A sprayer's pump hangs behind a plastic tank, held at one end by its union nut. The other end needs support, or the union will work loose. Design that support.

Datum is the tank's flat rear wall. The pump's axis is horizontal, 46 mm off the wall. Its body is a plain cylinder, 51.9 mm across, from 12 to 70 mm along from the union, but an outlet pipe leaves it at 24 mm, pointing away from the wall. The far end is free and slightly smaller. Two M4 threaded inserts sit in the wall, 52 mm along from the union, at 38 and 54 mm above the pump's axis. Their flanges stand 1 mm proud.

The pump weighs 0.53 kg, so a 2 g jolt gives about 10 N. It buzzes constantly, gets warm and is splashed with spray liquid. Two per machine, 60,000 a year.

The pump's far end is free, so a closed ring can slide on over it and needs no clamp screw. The bore is 54 mm, and the ring is 14 mm wide with a 4 mm wall. Centred on the inserts, it sits well clear of the outlet pipe. A bore of 52 mm, 0.1 mm over the body, would be too fine a fit: a moulded ring of this size comes out up to about 0.2 mm over or under, so some wouldn't slide on and others would let the pump rattle. Instead, a 1.5 mm strip of soft closed-cell EPDM foam is glued into the wider bore. The gap round the pump, 1.05 mm at the middle of the ring, squeezes the strip by 30%, and the moulding spread makes that 23 to 37%. The foam is wetted with soapy water, so that it slides on.

Both inserts are above the pump, so the load hangs off to one side. Two legs run from the foot to the ring: a long one out from the wall to the ring's top, and a short one to the side that faces the wall. They brace the ring against swinging, which a single leg would allow. The foot is 4 mm thick and starts 1 mm off the wall, on the inserts' flanges.

10 N is little for PA6-GF30; I chose it for stiffness against the buzzing. The mould opens along the pump's axis, which forms ring and legs without slides. The ring has one degree of draft each way from the middle, and foot and legs have half a degree; without it, they would drag in the mould. It takes 0.06 mm off the foot's underside at either edge, which the screws pull flat. The two 4.5 mm screw holes lie across that direction and are drilled in a jig.

The model, in CadQuery:

```python
"""Pump band. Holds a pump off the tank's rear wall.

The origin lies on the wall, level with the pump's axis and 52 mm along from the union.
x runs along the pump, y upward, and z out from the wall.
"""

import math
import cadquery as cq

DRAFT = 1.0
PUMP_Y = 46
RING_BORE = 54  # leaves 1.05 round the pump for a glued strip of foam, 1.5 thick
BAND_SCREW = 38


def tan(degrees):
    return math.tan(math.radians(degrees))


def drafted_disc(d, taper):
    """A disc on the pump's axis that narrows by the taper from its middle to both ends."""
    r = d / 2
    end = r - 7 * tan(taper)
    return (
        cq.Workplane("XZ", origin=(0, 0, PUMP_Y))
        .polyline([(-7, 0), (7, 0), (7, end), (0, r), (-7, end)])
        .close()
        .revolve(360, (0, 0, 0), (1, 0, 0))
    )


BAND_HOLES = [(0, BAND_SCREW + y) for y in (0, 16)]
machined = True

band = (
    cq.Workplane("YZ")
    .polyline([
        (12, 1), (BAND_SCREW + 23, 1), (BAND_SCREW + 23, 5), (31, 5), (29, PUMP_Y),
        (25.5, PUMP_Y), (27, 5), (16, 5), (16, 24), (12, 22),
    ])
    .close()
    .extrude(7, both=True, taper=DRAFT / 2)
    .union(drafted_disc(RING_BORE + 8, DRAFT))
    .cut(drafted_disc(RING_BORE, -DRAFT))
)
if machined:
    band = band.cut(cq.Workplane("XY").pushPoints(BAND_HOLES).circle(4.5 / 2).extrude(6))

result = band
```
